The operator's knees go into a recess in the front of the machine's cabinet. Its sides and back are already lined; the top is open to the cabinet's inside, and this part closes it.

Measure from the cabinet's front face and the floor. The front skin's rear face is 2 mm back, and the top of its knee opening is at 746.5 mm. The liner is 2 mm sheet: its side walls are 484 mm apart over their outer faces, and its back wall's rear face is 357 mm back. All three top edges are level at 746.5 mm. Frame posts stand directly against the outside of the side walls. The lowest rail above has its underside at 753.5 mm.

Knees will bump it from below, say 100 N. Dust and paste must not get through. The liner and frame are welded, then painted. Sixty a year.

Between the liner's top edge and the rail there are 7 mm, so the lid has to be thin and needs no frame of its own. I make it a flat rectangle of DC01 sheet, 484 x 355 x 1.5 mm, laser-cut.

It lies on top of the liner's three walls and covers their full thickness. The weld can then run along the outer corner, and no raw edge faces the knees. Along the two side walls the bead is ground flush, or the liner would not pass between the posts. The front edge meets the back of the front skin. With 1.5 mm of sheet on the liner, 5.5 mm remain under the rail.

The sheet will spring a little under a knee. That does no harm in the middle, as it carries nothing. The front edge is another matter: if it only touched the skin, a knee there could lift it until the rail stopped it, up to 5.5 mm, and dust and paste would get in. So once the skin is on, I have this edge stitch-welded to it from inside the recess, 20 mm in every 80, the beads ground flush, and the whole seam sealed after painting. Folded edges would stiffen it, but they would need a press-brake step and would have to fit between the posts. A plain sheet is welded to the liner first and goes in with it.

The model, in CadQuery:

```python
"""Knee roof. Its underside is z = 0, 746.5 above the floor; y runs back from the cabinet's front face, x from the recess's middle."""

import cadquery as cq

KNEE_X, KNEE_Y = 240, 355  # half width and depth of the knee recess

SKIN, SHEET = 2, 1.5
TUBE = 40
INNER_X = KNEE_X + SKIN + TUBE / 2
KNEE_RAIL = 2 * INNER_X - TUBE

# the front edge is stitch-welded to the front skin, then sealed
result = (
    cq.Workplane("XY", origin=(0, SKIN, 0))
    .box(KNEE_RAIL, KNEE_Y, SHEET, centered=(True, False, False))
)
```
